- Presses a bare wire or a cable lug against a terminal bar on an outdoor fuse cutout. Each cutout has two terminals, which makes 6,000 a year.
- Datum: the bolt's axis on the bar's rear face. The bar is copper, upright, 28 mm wide and 4 mm thick.
- An M10 bolt stands 26 mm out of that face. It also has to hold a conical washer, 23 mm across and 2.5 mm thick, and a nut 8.4 mm high.
- Bare wire runs along the bar, beside the bolt. Lugs have a 10.5 mm hole.
- The wire must not creep out sideways, and the part must not spin while a lineman tightens the nut.
- The conductor may pull 150 N.
- Rain, full sun, -30 to +40 C.

A flat plate would turn with the nut and let the wire slip out at the side. Two bent lips prevent both. They stand 34 mm apart inside and straddle the 28 mm bar with 3 mm to spare on each side.

- **Lips:** they reach 12 mm forward of the plate. The bolt leaves 26 - 3 - 2.5 - 8.4 = 12 mm for the conductor, so the lips enclose any wire that still lets the nut take its full thread. With 8 mm wire they still cover the bar's whole thickness.
- **Plate:** 40 mm wide and 26 mm high. Between the bends it keeps a 28 mm flat, enough for the 23 mm washer.
- **Hole:** 11 mm square, loose on the M10 thread.
- **Material:** 3 mm hard-rolled copper. It matches the bar, so the two don't corrode each other in the rain.
- **Process:** laser-cut, then two bends with 3 mm inside radius.

CAD program (CadQuery, mm):

```python
"""Conductor clamp."""

import cadquery as cq

SQUARE_HOLE = 11
KEEPER_T, KEEPER_W, KEEPER_H, KEEPER_LIP = 3, 40, 26, 15

lip = KEEPER_T - KEEPER_LIP

inside = (
    cq.Workplane("XY", origin=(lip, 0, 0))
    .box(-lip, KEEPER_W - 2 * KEEPER_T, KEEPER_H, centered=(False, True, True))
    .edges("|Z and >X")
    .fillet(KEEPER_T)
)

hole = (
    cq.Workplane("YZ")
    .rect(SQUARE_HOLE, SQUARE_HOLE)
    .extrude(KEEPER_T)
    .edges("|X")
    .fillet(1)
)

result = (
    cq.Workplane("XY", origin=(lip, 0, 0))
    .box(KEEPER_LIP, KEEPER_W, KEEPER_H, centered=(False, True, True))
    .edges("|Z and >X")
    .fillet(2 * KEEPER_T)
    .cut(inside)
    .cut(hole)
)
```
